A small robot arm turns on a servo that hangs beneath this plate, and four posts carry the plate. From the servo's shaft axis, the posts' M3 studs are at (±24.5, ±24.5) and reach 3 mm into the plate's level. The servo case, 22.7 × 12.2 mm, is centred at (−5.5, 0) and rises through the plate; its ears press on the underside. A clamp below the ears is drawn up by M3 screws at (−5.5, ±9.8). The turret's walls sweep over the posts 5 mm above the plate's underside. The arm brings a tipping moment of 0.16 N m in any direction from ahead to either side, and the servo can twist with 0.18 N m. Indoor use, 500 pieces a year.

The sweeping walls settle the fastening. Over a 3 mm plate they leave 2 mm, and an M3 nut is 2.4 mm high. So the plate itself is tapped M3 at all six points, and the studs end flush with its top.

The plate is 3 mm cast acrylic, laser-cut, then drilled and tapped in a jig, because a screw that forces its own thread splits acrylic. It is 58 mm square, which leaves 3 mm of material outside each post thread. The corners are rounded about the posts.

The window is 22.9 × 12.4 mm. Its 0.2 mm of play lets the case in, and its sides take the servo's twist: 0.18 N m over 22.7 mm is about 8 N.

With the arm out to one side, the weakest section is beside the window, 35 mm wide in all: 160 N mm / 53 mm³ = 3 MPa.

CAD program (build123d, mm):

```python
"""Base plate."""

import math
from build123d import *

T = 3.0  # cast acrylic
PIVOT = 3.1
M2, M3 = 2.0, 3.0
BASE_X = -75.0
POST_PITCH = 49.0
BASE_W = 58.0
POSTS = [(BASE_X + a * POST_PITCH / 2, b * POST_PITCH / 2) for a in (-1, 1) for b in (-1, 1)]
SERVO_L = 22.7
SERVO_W = 12.2
SERVO_OFFSET = 5.5
SERVO_FIT = 0.2  # play of the case in its window
HORN_HOLES = (5.5, 8.0, 10.5, 14.0)  # along each arm
INNER_HORN_R, SHORT_HORN_R, HORN_R = HORN_HOLES[1:]
COLLAR_PITCH = 19.6
LINK, CRANK_L = 80.0, 35.0
SHOULDER = Vector(15.5, 122.5)
LEVEL_L, LEVEL_ANGLE = 39.5, 152.0  # shoulder to the levelling rod's foot
LUG_L, LUG_ANGLE = 19.0, 60.0  # elbow to the triangle's front corner
GRIP_SCREW_X = 16.0
GRIP_SCREW_Y = 8.3
MODULE = 2.0
JAW_TEETH, SERVO_TEETH, GEAR_TEETH = 9, 12, 14
JAW_Y, GEAR_CENTRES = MODULE * JAW_TEETH / 2, MODULE * (SERVO_TEETH + GEAR_TEETH) / 2
MESH_ANGLE = -math.degrees(math.asin(JAW_Y / GEAR_CENTRES))  # servo shaft to the right jaw's pivot
JAW_X = SERVO_OFFSET + GEAR_CENTRES * math.cos(math.radians(MESH_ANGLE))
DRIVE_R = 8.5
PAIR_R = 6.6
PAIR_ANGLE = -90.0
SLEEVE_D = 4.5
JAW_BORE = SLEEVE_D + 0.1


def polar(length, angle):
    return Vector(length, 0).rotate(Axis.Z, angle)


def both_sides(*spots):
    return [(x, side * y) for x, y in spots for side in (-1, 1)]


COLLAR_SCREWS = both_sides((-SERVO_OFFSET, COLLAR_PITCH / 2))
GRIP_SCREWS = both_sides((-GRIP_SCREW_X, GRIP_SCREW_Y), (GRIP_SCREW_X, GRIP_SCREW_Y))
JAW_PIVOTS = both_sides((JAW_X, JAW_Y))
FRONT_EYE, REAR_EYE = polar(LUG_L, LUG_ANGLE), polar(LEVEL_L, LEVEL_ANGLE)
PAIR_SCREW, ORIGIN = polar(PAIR_R, PAIR_ANGLE), Vector(0, 0)
LINK_END, DRIVE_SCREW = Vector(LINK, 0), Vector(DRIVE_R, 0)
WALL_SCREWS = [SHOULDER + screw for screw in COLLAR_SCREWS]
BASE_HORN_SCREWS = [(end * r, 0) for r in (INNER_HORN_R, HORN_R) for end in (-1, 1)]  # along the arm, against its tipping moment
DRILLED = {
    "Base plate": {M3: [(x - BASE_X, y) for x, y in POSTS] + COLLAR_SCREWS},
    "Turret floor": {M2: BASE_HORN_SCREWS},
    "Left wall": {M3: WALL_SCREWS, PIVOT: [SHOULDER + REAR_EYE]},
    "Right wall": {M3: WALL_SCREWS},
    "Inner wall": {M3: [SHOULDER]},
    "Left link": {M3: [LINK_END]},
    "Right link": {M3: [LINK_END], PIVOT: [ORIGIN]},
    "Crank": {PIVOT: [(CRANK_L, 0)]},
    "Rod": {M3: [ORIGIN], PIVOT: [LINK_END]},
    "Wrist rod": {PIVOT: [ORIGIN, LINK_END]},
    "Triangle": {M3: [FRONT_EYE, REAR_EYE], PIVOT: [ORIGIN]},
    "Left forearm": {PIVOT: [ORIGIN, LINK_END]},
    "Right forearm": {M3: [(-CRANK_L, 0)], PIVOT: [ORIGIN, LINK_END]},
    "Gripper plate": {M3: GRIP_SCREWS, PIVOT: JAW_PIVOTS},
    "Jaw keeper": {M3: JAW_PIVOTS},
    "Wrist cheek": {M3: [ORIGIN]},
    "Wrist lug": {M3: [ORIGIN, FRONT_EYE]},
    "Right jaw": {M3: [DRIVE_SCREW], JAW_BORE: [ORIGIN]},
    "Left jaw": {JAW_BORE: [ORIGIN]},
    "Jaw gear": {PIVOT: [ORIGIN, DRIVE_SCREW]},
    "Servo gear": {M3: [PAIR_SCREW]},
}


def drilled_holes(piece):
    for d, spots in DRILLED[piece].items():
        with Locations(*spots):
            Hole(d / 2)


def windows(length, width, *spots):
    with Locations(*spots):
        Rectangle(length, width, mode=Mode.SUBTRACT)


def servo_window(shaft):
    """For the case of an SG90 servo."""
    windows(SERVO_L + SERVO_FIT, SERVO_W + SERVO_FIT, Vector(shaft) - (SERVO_OFFSET, 0))


with BuildPart() as p:
    with BuildSketch():
        RectangleRounded(BASE_W, BASE_W, (BASE_W - POST_PITCH) / 2)
        servo_window(ORIGIN)
    extrude(amount=T)
    drilled_holes("Base plate")

result = p.part
```
